- One of seven cross members, 450 mm apart, that carry the table of a stone router.
- It spans two welded steel side beams whose inner faces are at x ±735. Its top is level with theirs.
- A 2 mm stainless tray lies on it, and the table's rails stand on the heads of their rivet nuts, 1.5 mm above the tray.
- The rails are held by sealed M6 rivet nuts, body 9 mm, set from above through tray and member at x ±24, ±324, ±372, ±672 and ±715 on the centre line. Each reaches 23 mm below the tray's inside face.
- Worst load: half of a 1500 kg block, 7.4 kN, spread along the member.
- The tray's holes allow 1.5 mm of error.
- Wet surroundings; 840 a year.

Bending decides the section. 7.4 kN spread over 1470 mm gives 7400 × 1470 / 8 = 1.36 × 10⁶ N mm. A 60 × 100 × 5 tube in S235, standing on edge, has a section modulus of about 36,000 mm³, so the stress is near 38 MPa. Sag is about 0.8 mm if the ends could turn freely; welding them to the side beams reduces it.

A hollow section also suits the rivet nuts: they need a thin wall to grip and open space behind, and get 5 mm and the inside of the tube.

The tube is sawn to length. Its ten 9.1 mm holes, in the top wall only, are drilled in a jig after the bed is welded, because shrinkage would otherwise use up the tray's 1.5 mm. Only the one at x = 24 is started before, at 5 mm: the side beams close the tube's ends, and without a vent the hot air would blow through the last weld. Opening it to 9.1 mm leaves 2 mm all round to correct its place. Paint goes on with the bed.

CAD program (OpenSCAD, mm):

```openscad
// Bearer.

$fn = 96;
eps = 0.01;

function row(count, pitch, centre = 0) =
    [for (i = [0 : count - 1]) centre + (i - (count - 1) / 2) * pitch];

BED_INNER = 735;
BEARER_W = 60;
BEARER_H = 100;
BEARER_WALL = 5;
LANE_PITCH = 348;
SLOT_XS = row(5, LANE_PITCH);
SLOT_SCREW = 24;
RIVET_NUT_D = 9;
EDGE_SCREW = 19;
TABLE_XS = [
    for (x = SLOT_XS, s = [-1, 1])
        x + s * (s * x == SLOT_XS[4] ? EDGE_SCREW : SLOT_SCREW)
];

module rounded_rectangle(w, h, r) {
    offset(r = r)
        square([w - 2 * r, h - 2 * r], center = true);
}

// A cold-formed hollow section, EN 10219.
module tube(w, h, wall) {
    difference() {
        rounded_rectangle(w, h, 2 * wall);
        rounded_rectangle(w - 2 * wall, h - 2 * wall, wall);
    }
}

difference() {
    translate([-BED_INNER, 0, -BEARER_H / 2])
        rotate([90, 0, 90])
            linear_extrude(height = 2 * BED_INNER)
                tube(BEARER_W, BEARER_H, BEARER_WALL);

    for (x = TABLE_XS)
        translate([x, 0, -BEARER_WALL - eps])
            cylinder(d = RIVET_NUT_D + 0.1, h = BEARER_WALL + 2 * eps);
}
```
